- The handle and front grille of a drive tray; pulled or pushed with up to 25 N at its free end.
- Datum: the pivot, a 2.5 mm upright pin, and mid-height.
- Space: 21.1 high, a wall 5.2 behind the pivot, but only 4.0 behind it from 2 to 11 to the right. The front may reach 12 ahead of it.
- Two steel claws, 1.2 thick, turn with it, one on top and one below. Each has a 3.5 hole 15 mm to the right of the pivot.
- A sliding button begins 81.5 to the right and gives way by 2. Its catch, 10 high, faces rearward 1.0 behind the pivot, and must close by itself.
- Opens 40 degrees against a slanted edge in the wall behind, then serves as the pull handle. The edge is the right side of a window 15.6 high that begins 4.5 to the left of the pivot; it runs from 1.4 to the right of the pivot at the wall's front to 2.8 at its back, 6.9 behind the pivot. A torsion spring round the pin opens it.
- Passes 0.7 l/s of air; openings 6 mm at most. Shows a 15 × 9 label.
- Flame class V-0; two mould slides at most; 200,000 a year.

The hand's 25 N at 80.8 mm makes 2,020 N·mm, which one claw alone may have to take. On its peg, 15 mm out, that is 135 N, or 14 MPa in shear at 3.5 mm diameter. I choose PC V0 for its toughness there.

The face is 2 mm thick and bowed by 3 mm, and reaches 9.2 ahead of the pivot. Behind it, walls of about 1.3 make a shallow box, cored from the rear and thicker round the pin. The body is 18.3 high, which leaves a seat for a claw above and below.

Thirty-six vents, 4.3 square at 5.6 pitch, give 660 mm², so the air moves at about 1 m/s. The upper left corner stays closed and has a 0.3 recess for the label.

At the free end a ramped tongue pushes the button aside and catches by 1.3, less than its 2 mm travel. A spur near the hinge meets the slanted edge at 40 degrees. Two slides form the claws' seats and the pin hole.

The part in CadQuery (millimetres):

```python
"""Lever. The origin is the tray's: the pivot stands at x = -48, y = -7, and mid-height is z = 13.65; y runs rearward and z up."""

import cadquery as cq

DRAFT = 0.6
BEZEL_X = 53.9
BEZEL_Z = (0.9, 26.4)
PLATE = 2.2
MID, ROOM_H = sum(BEZEL_Z) / 2, BEZEL_Z[1] - BEZEL_Z[0] - 2 * PLATE
BACK_WALL = -1.8
PAD_Y = -3
LEVER_X, LEVER_Y, LEVER_BOW, LEVER_H, FACE_T, LEVER_WALL, CLAW_T = (-53.3, 32.8), -13.2, 3, ROOM_H - 0.4, 2, 1.4, 1.2
BODY_H = LEVER_H - 2 * CLAW_T
FACE_R = ((LEVER_X[1] - LEVER_X[0]) ** 2 / 4 + LEVER_BOW**2) / (2 * LEVER_BOW)
FACE_CENTRE = sum(LEVER_X) / 2, LEVER_Y - LEVER_BOW + FACE_R
VENT, VENT_PITCH, VENT_X, VENT_COLUMNS, LABEL_COLUMNS = 4.3, 5.6, -45.8, 14, 3
VENTS = [(VENT_X + i * VENT_PITCH, MID + j * VENT_PITCH) for i in range(VENT_COLUMNS) for j in (-1, 0, 1) if j < 0 or i >= LABEL_COLUMNS]
PIVOT = (-48, -7)
HINGE_D = 2.5
PEG_X, PEG_D, SPUR_X, SPUR_H, HINGE_WALL = 15, 3.5, -2.3, 15, 4  # the claws' pegs and the lever's stop, from the pivot
BUTTON_X = (33.5, 48.3)
CATCH_Y, CATCH_H, CATCH_BITE, OVERTRAVEL = -6, 9, 1.3, 0.6


def level(height, x=0, y=0):
    """A workplane at the foot of a feature of the given height, centred on MID."""
    return cq.Workplane("XY", origin=(x, y, MID - height / 2))


def behind_face(depth):
    """All that lies more than `depth` behind the lever's bowed face."""
    return level(2 * MID, *FACE_CENTRE).circle(FACE_R - depth).extrude(2 * MID)


(x0, x1), (px, py), far, rear = LEVER_X, PIVOT, LEVER_Y - 2 * LEVER_BOW, BACK_WALL - OVERTRAVEL
right_end = [(x1 - 0.15, far), (x1, CATCH_Y)]

# Bowed face with rounded ends, whose lower edge falls back
lever = (
    level(LEVER_H)
    .polyline([(x0, LEVER_Y + FACE_T + 0.5), (x0 + 0.1, far), *right_end])
    .close()
    .extrude(LEVER_H)
    .intersect(behind_face(0))
)
lever = (
    lever.edges("|Z")
    .filter(lambda e: e.Center().y < LEVER_Y + 1)
    .fillet(1.6)
    .cut(behind_face(FACE_T))
)
fall = (
    cq.Workplane("YZ", origin=(-BEZEL_X, LEVER_Y - LEVER_BOW + FACE_T, MID - LEVER_H / 2))
    .polyline([(0, 0), (-FACE_T - 0.3, CLAW_T), (-FACE_T - 0.3, 0)])
    .close()
    .extrude(2 * BEZEL_X)
)
lever = lever.cut(fall)

# Walls, rounded about the pivot; pressed past the catch, their tip meets the bezel's back wall
walls = (
    level(BODY_H)
    .polyline([(x0 + 0.1, far), *right_end, (x1 - 0.1, rear), (px, PAD_Y - 0.4), (x0 + 0.3, py + 2.3)])
    .close()
    .extrude(BODY_H)
    .union(level(BODY_H, px, py).circle(BACK_WALL - py - 0.2).extrude(BODY_H))
    .intersect(behind_face(FACE_T))
)
lever = lever.union(walls)

# The spur that stops it open, and the ramped tongue that the button catches
spur = (
    level(SPUR_H, px, py)
    .polyline([(-5, 2.3), (0, 2.3), (0, 5), (-1.8, 5), (SPUR_X, 4.75), (SPUR_X, 6.3), (-4, 5.5), (-4.9, 4.5)])
    .close()
    .extrude(SPUR_H)
)
tip = BUTTON_X[0] + CATCH_BITE
tongue = (
    level(CATCH_H)
    .polyline([(x1 - 1, CATCH_Y), (tip, CATCH_Y), (tip, CATCH_Y + 0.5), (x1 - 0.2, rear - 0.1), (x1 - 1, rear - 0.1)])
    .close()
    .extrude(CATCH_H)
)
lever = lever.union(spur).union(tongue)

# Cored from behind, with thicker walls round the hinge pin
left, right = px + SPUR_X - 0.1, px + 8
hinge_core = (
    cq.Workplane("XZ", origin=((left + right) / 2, 0, MID))
    .placeSketch(cq.Sketch().rect(right - left, BODY_H - 2 * HINGE_WALL).vertices().fillet(2))
    .extrude(-far, taper=DRAFT)
)
left, right = px + 3.5, x1 - LEVER_WALL
main_core = (
    cq.Workplane("XZ", origin=((left + right) / 2, 0, MID))
    .rect(right - left, BODY_H - 2 * LEVER_WALL + 0.4)
    .extrude(-far, taper=DRAFT)
)
lever = lever.cut(hinge_core.union(main_core).intersect(behind_face(FACE_T)))

# Vents, and the recess for a label
vents = (
    cq.Workplane("ZX", origin=(0, LEVER_Y - LEVER_BOW - 1, 0))
    .pushPoints([(z, x) for x, z in VENTS])
    .rect(VENT, VENT)
    .extrude(LEVER_BOW + 1 + FACE_T, taper=DRAFT)
)
label = (
    cq.Workplane("XZ", origin=(VENT_X + (LABEL_COLUMNS - 1) * VENT_PITCH / 2, 0, MID + VENT_PITCH / 2))
    .rect((LABEL_COLUMNS - 1) * VENT_PITCH + VENT, VENT_PITCH + VENT)
    .extrude(-far)
    .cut(behind_face(0.3))
)
lever = lever.cut(vents).cut(label)

# Pegs for the claws and the hole for the hinge pin
for way in (1, -1):
    peg = (
        cq.Workplane("XY", origin=(px + PEG_X, py, MID + way * BODY_H / 2))
        .circle(PEG_D / 2 + 0.04)
        .extrude(way * (CLAW_T - 0.1))
    )
    lever = lever.union(peg)
lever = lever.cut(level(LEVER_H, px, py).circle(HINGE_D / 2 + 0.1).extrude(LEVER_H))

result = lever
```
